- Cushion at each end of a 25 mm air cylinder; the piston lands on it and may be turning.
- Datum: the carrier's flat face, 24.7 mm in diameter. From it a stub stands out 2 mm: a groove 19 mm in diameter and 1 mm wide, then a 20 mm bead, 1 mm wide.
- Piston: flat face, 24.4 mm in diameter, stopping 6.5 mm from the datum. A rod of up to 16 mm passes through the middle; at one end its shoulder meets a metal bush after 1.9 mm of squeeze.
- Energy: about 0.4 J a hit (3 kg at 500 mm/s), beside the push of the air, which goes on during the squeeze with up to 256 N at 6 bar. The bearing behind should see no more than 1.15 kN.
- Air must reach the piston's face when it starts away from rest.
- Fitted and changed by hand. Dry or lightly greased air.
- 3,000 a year.

Pushing it on by hand and taking a hit at every stroke both suit an elastic ring, moulded in TPU of 90 Shore A.

The ring is 23.5 mm in diameter and 6.5 mm long. A 1 mm lip inside its foot snaps over the bead into the 19 mm groove, so nothing else holds it. Above the lip the bore is 20 mm.

At one end metal meets after 1.9 mm of squeeze. Over 1.6 mm the air adds 256 × 0.0016 = 0.4 J, so the ring has about 0.8 J to take. About 1.6 mm should absorb it, since a force that rises evenly to 1.15 kN takes 1,150 × 0.0016 / 2 = 0.9 J; this is an estimate to be tested. At 1.15 kN the ring's section carries about 1,150 / 120 = 9.6 MPa. It has 0.75 mm of room to the cylinder wall all round, into which it can bulge.

Four notches across the free face, 1.5 mm wide and 0.7 mm deep, let air under the seated piston. Without them it would start on a smaller area.

The model, in build123d:

```python
"""Damping ring."""

from build123d import *

EDGE = 0.3
SNAP_ROOT_D, SNAP_BEAD_D, SNAP_W, DAMPER_D, DAMPER_L = 19, 20, 1, 23.5, 6.5
DAMPER_NOTCH_W, DAMPER_NOTCH_H = 1.5, 0.7  # air gets under the seated piston through them


def half_section(outside, inside):
    """The sketch that is revolved into a turned piece."""
    points = outside + inside[::-1]
    with BuildSketch(Plane.XZ) as sketch:
        Polygon(*[(d / 2, z) for d, z, *_ in points], align=None)
        for d, z, edge in (p for p in points if len(p) == 3):
            corner = sketch.vertices().sort_by_distance((d / 2, z, 0))[0]
            chamfer(corner, edge) if edge > 0 else fillet(corner, -edge)
    return sketch.sketch


with BuildPart() as part:
    revolve(half_section([(DAMPER_D, 0), (DAMPER_D, DAMPER_L, EDGE)], [(SNAP_ROOT_D, 0), (SNAP_ROOT_D, SNAP_W), (SNAP_BEAD_D, SNAP_W), (SNAP_BEAD_D, DAMPER_L)]), Axis.Z)
    with BuildSketch(Plane.XY.offset(DAMPER_L)):
        with PolarLocations(SNAP_BEAD_D / 2, 4, 45):
            Rectangle(4, DAMPER_NOTCH_W)
    extrude(amount=-DAMPER_NOTCH_H, mode=Mode.SUBTRACT)

result = part.part
```
